We need 100 a year of a small catch that keeps a release lever shut until a gloved thumb presses it. It lives in the back of an equipment shelf on a leg exoskeleton, among water and ash.

Datum: its pivot, a post 7 mm in diameter and 6.3 long; y points to the rear.

- The shelf's rear wall runs from y 16 to 18 and is open from x −27.5 toward the lever.
- The lever's toe comes from +x and ends at x −1. Its rear face is at y 14.3; its wedge reaches forward to y 7. It opens to the rear, and someone may haul on it with 100 N.
- A spring, 5.6 across, pushes rearward at x −10 with 2 N; its free end stands at y −6.
- A fixed lug, whose face lies at y −8.5 from x −6 to −19, may limit the travel.

The toe must push the catch aside as it shuts.

No pull on the lever may open this catch, so its hook meets the toe in line with the pivot: it laps from x −1 to 1, and the pull has no lever arm to turn it.

The thumb pad stands 2.5 mm proud of the shelf, 10 to 24 mm to the side of the pivot. Pressing it turns the catch 10 degrees, until its front corner meets the lug. The hook then moves 14.7 × sin 10° = 2.6 mm sideways and clears the 2 mm lap. Released, a heel at x −31 rests inside the rear wall.

The hook's outer corner is sloped, so the shutting toe slides it aside. It stands 0.4 clear of the toe, and the throat beside it leaves room for the wedge.

I mill it from 6 mm 7075 and anodise it. A 14 mm hole saves weight and leaves a 4.1 mm web behind the hook; 100 N at 6.5 mm gives about 42 MPa there.

CAD program (OpenSCAD, mm):

```openscad
// Safety catch. Its heel rests inside the shelf's rear wall, and the shutting lever's wedge pushes its hook aside.

$fn = 96;

CHAMFER = 0.5;
SHELF_DEPTH = 39;
SHELF_WALL = 2;
LATCH_T = 6;
LATCH_R = 2.2;
RELEASE_TIP_W = 6.5;
RELEASE_TOE = [4, 2.8];
SAFETY_Y = 21;
SAFETY_R = 6;
SAFETY_POST = 7;
SAFETY_LAP = 2;
SAFETY_GAP = 0.4;
SAFETY_STOP = 15;
SAFETY_PAD = [10, 24];
SAFETY_HEEL = 31;
SAFETY_PROUD = 2.5;
SAFETY_HOLE = 14;
SAFETY_HOLE_AT = [-15.5, 9.5];

back = SHELF_DEPTH - SAFETY_Y;
wall = SHELF_DEPTH - SHELF_WALL - SAFETY_Y;
pad_from = SAFETY_PAD[0];
pad_to = SAFETY_PAD[1];
hook = back - RELEASE_TIP_W + RELEASE_TOE[1] + SAFETY_GAP;
tip = SAFETY_LAP / 2;
round_r = LATCH_R - 0.1;

function unit(v) = v / norm(v);

// Points of the arc that rounds corner p between its neighbours a and b
function fillet(a, p, b, r) =
    let (
        u = unit(a - p),
        v = unit(b - p),
        half = acos(u * v) / 2,
        centre = p + unit(u + v) * r / sin(half),
        from = p + u * r / tan(half) - centre,
        start = atan2(from[1], from[0]),
        sweep = sign(cross(p - a, b - p)) * (180 - 2 * half),
        steps = ceil($fn * abs(sweep) / 360)
    )
    [for (i = [0:steps]) centre + r * [cos(start + sweep * i / steps), sin(start + sweep * i / steps)]];

// Each corner is [point, radius]; radius 0 keeps it sharp
module outline(corners) {
    n = len(corners);
    polygon([
        for (i = [0:n - 1])
            let (p = corners[i][0], r = corners[i][1])
            each r == 0 ? [p] : fillet(corners[(i + n - 1) % n][0], p, corners[(i + 1) % n][0], r)
    ]);
}

throat = [
    [[-2 * LATCH_R, hook], round_r],
    [[-2 * LATCH_R, SAFETY_R], round_r]
];
pad = [
    [[-pad_to, wall], round_r],
    [[-pad_to, back + SAFETY_PROUD], round_r],
    [[-pad_from, back + SAFETY_PROUD], round_r]
];

module plan() {
    difference() {
        union() {
            outline([
                [[0, -SAFETY_R], 0],
                [[-SAFETY_STOP, -SAFETY_R], 0],
                [[-SAFETY_HEEL, wall - 3], 0],
                [[-SAFETY_HEEL, wall], 0],
                each pad,
                [[tip - 3, back], 0],
                [[tip, hook + CHAMFER], 0],
                [[tip, hook], 0],
                each throat,
                [[0, SAFETY_R], 0]
            ]);
            circle(SAFETY_R);
        }
        circle(SAFETY_POST / 2 + 0.05);
        translate(SAFETY_HOLE_AT)
            circle(SAFETY_HOLE / 2);
    }
}

translate([0, 0, -LATCH_T])
    linear_extrude(LATCH_T)
        plan();
```
